- This is the fixed right half of a sprung lid hinge at the back of a round cooker.
- Datum: the cooker's axis, x to the right and y to the rear; z = 0 at mid-height of the band that carries the hinge.
- Seat: a strap of 337.5 mm outer radius, 30 mm high, with M8 studs standing out radially by 15 mm at 4.5°, 10° and 15.5° right of the rear.
- Pivot: a shoulder screw with M8 thread at y = 358, z = 39, screwed in from the right, with a thin lock nut inside. The face under its washer lies at x = 133.4.
- Spring anchor: a 20 mm square bar, cut to length, ends against the inner face. An M8 screw holds it at y = 435, z = −217.
- Lid stop: a 16 mm round bar must come to rest with its centre at y = 407.4, z = 26.5.
- Load with the lid shut: the anchor pulls up with 1,365 N, 42 mm behind the pivot.
- Outdoors; 2,000 a year.

The anchor's pull and the pivot's push make a couple of 1,365 N x 42.2 mm = 58 Nm, which twists the foot. Beyond the last stud the foot stands alone, 30 mm high. There 6.35 mm plate sees about 166 MPa in torsion, and 4.76 mm would see about 280. S355 yields in shear near 205 MPa, so 6.35 mm it is.

One laser-cut plate does every job. Its foot is rolled to the strap and bent; the upright part reaches from the pivot down to the anchor's 8.5 mm hole. The top edge behind the pivot lies at z = 18.5, so the round bar lands there and stops the lid without another piece.

The foot's slots are 11.5 mm long, because the studs splay, but only 8.5 mm high, so that the foot bears on them. The pivot hole is tapped M8 after bending, and the lock nut backs up its short thread. Powder coat protects the plate.

The model, in FreeCAD:

```python
"""Lower cheek right."""

from math import asin, atan, cos, degrees, hypot, radians, sin
import FreeCAD as App
import Part
from FreeCAD import Vector

cheek_t = 6.35
plate_t = 4.76
band_t = plate_t  # bands and hinge cheeks take the stock gauges that bear the lid's twist
lead_flat = 6.5  # between a rolled length and a bend
band_r = 328
band_h = 30
lower_band_h = -19
foot_end = 2.5
foot_slot = (11.5, 8.5)  # long for the studs' splay, and narrow so that a foot bears on its studs
lower_hinge_studs = (4.5, 10, 15.5)
band_out = band_r + band_t
strap_out = band_out + band_t
lid_open = 56
pivot_y = 358
pivot_h = 20
lower_cheek_x = 127
bar_d = 16
upper_bar = (396, 54)
lower_bar = (431, -202)
tension_drop = 34
tension_lean = 7


def polar(r, angle, centre=(0, 0)):
    """A point at r from the centre, its angle taken from +y toward +x."""
    return Vector(centre[0] + r * sin(radians(angle)), centre[1] + r * cos(radians(angle)), 0)


def line(a, b):
    return Part.LineSegment(a, b).toShape()


def arc(a, b, c):
    return Part.Arc(a, b, c).toShape()


# The foot lies on the band's strap, then bends out into the arm
foot_in, foot_out = strap_out, strap_out + cheek_t
arm_in, arm_out = lower_cheek_x, lower_cheek_x + cheek_t
end = lower_hinge_studs[0] - foot_end
bend = 2.2 * cheek_t
bend_in, bend_out = bend - cheek_t / 2, bend + cheek_t / 2
hoop = strap_out + cheek_t / 2 + bend
bend_x = arm_out - bend_out
angle = degrees(asin(bend_x / hypot(hoop, lead_flat)) - atan(lead_flat / hoop))
centre = (bend_x, polar(hoop, angle).y - lead_flat * sin(radians(angle)))
reach = 460

inner_end = polar(foot_in, end)
inner_foot = polar(foot_in, angle)
inner_bend = polar(bend_out, 180 + angle, centre)
inner_arm = Vector(arm_out, centre[1], 0)
inner_tip = Vector(arm_out, reach, 0)
outer_tip = Vector(arm_in, reach, 0)
outer_arm = Vector(arm_in, centre[1], 0)
outer_bend = polar(bend_in, 180 + angle, centre)
outer_foot = polar(foot_out, angle)
outer_end = polar(foot_out, end)

profile = Part.Wire([
    arc(inner_end, polar(foot_in, (end + angle) / 2), inner_foot),
    line(inner_foot, inner_bend),
    arc(inner_bend, polar(bend_out, (270 + 180 + angle) / 2, centre), inner_arm),
    line(inner_arm, inner_tip),
    line(inner_tip, outer_tip),
    line(outer_tip, outer_arm),
    arc(outer_arm, polar(bend_in, (270 + 180 + angle) / 2, centre), outer_bend),
    line(outer_bend, outer_foot),
    arc(outer_foot, polar(foot_out, (end + angle) / 2), outer_end),
    line(outer_end, inner_end),
]) if False else Part.Wire([
    arc(inner_end, polar(foot_in, (end + angle) / 2), inner_foot),
    line(inner_foot, inner_bend),
    arc(inner_bend, polar(bend_out, (270 + angle) / 2, centre), inner_arm),
    line(inner_arm, inner_tip),
    line(inner_tip, outer_tip),
    line(outer_tip, outer_arm),
    arc(outer_arm, polar(bend_in, (270 + angle) / 2, centre), outer_bend),
    line(outer_bend, outer_foot),
    arc(outer_foot, polar(foot_out, (end + angle) / 2), outer_end),
    line(outer_end, inner_end),
])
sheet = Part.Face(profile).extrude(Vector(0, 0, 600)).translated(Vector(0, 0, -300))

# The upper spring bar lands on its top edge and stops the lid; its tail carries the tension bar
bar_y, bar_z = upper_bar[0] - pivot_y, upper_bar[1] - pivot_h
swing = radians(lid_open)
open_y = pivot_y + bar_y * cos(swing) + bar_z * sin(swing)
open_z = pivot_h + bar_z * cos(swing) - bar_y * sin(swing)
pivot = pivot_h - lower_band_h
stop = open_z - bar_d / 2 - lower_band_h
y = lower_bar[0] + tension_drop * sin(radians(tension_lean))
z = lower_bar[1] - tension_drop * cos(radians(tension_lean)) - lower_band_h

outline = [
    (200, band_h / 2),
    (200, -band_h / 2),
    (342, -band_h / 2),
    (y - 16, z - 15),
    (y + 15, z - 15),
    (open_y + 14, stop),
    (pivot_y + 30, stop),
    (pivot_y + 10, pivot + 15),
    (pivot_y - 13, pivot + 15),
    (342, band_h / 2),
]
side = Part.Face(Part.makePolygon([Vector(0, *p) for p in outline + outline[:1]]))
side = side.extrude(Vector(band_r, 0, 0))
side = side.makeFillet(5, [e for e in side.Edges if abs(e.Vertexes[0].X - e.Vertexes[-1].X) > 1])
cheek = sheet.common(side)

slot_r = foot_slot[1] / 2
slot_x = foot_slot[0] / 2 - slot_r
slot_y = band_out - 2 * cheek_t
slot = Part.Face(Part.Wire([
    line(Vector(-slot_x, slot_y, -slot_r), Vector(slot_x, slot_y, -slot_r)),
    arc(Vector(slot_x, slot_y, -slot_r), Vector(slot_x + slot_r, slot_y, 0), Vector(slot_x, slot_y, slot_r)),
    line(Vector(slot_x, slot_y, slot_r), Vector(-slot_x, slot_y, slot_r)),
    arc(Vector(-slot_x, slot_y, slot_r), Vector(-slot_x - slot_r, slot_y, 0), Vector(-slot_x, slot_y, -slot_r)),
])).extrude(Vector(0, 4 * cheek_t, 0))
for stud in lower_hinge_studs:
    cheek = cheek.cut(slot.rotated(Vector(0, 0, 0), Vector(0, 0, 1), -stud))

# the foot is as high as its strap
for bottom in (band_h / 2, -1.5 * band_h):
    cheek = cheek.cut(Part.makeBox(
        1.6 * lower_cheek_x, 3 * band_r, band_h,
        Vector(-0.8 * lower_cheek_x, -1.5 * band_r, bottom),
    ))

cheek = cheek.cut(Part.makeCylinder(8.5 / 2, band_r, Vector(0, y, z), Vector(1, 0, 0)))
cheek = cheek.cut(Part.makeCylinder(4, band_r, Vector(0, pivot_y, pivot), Vector(1, 0, 0)))  # M8 for the pivot screw

result = cheek.removeSplitter()
Part.show(result)
```
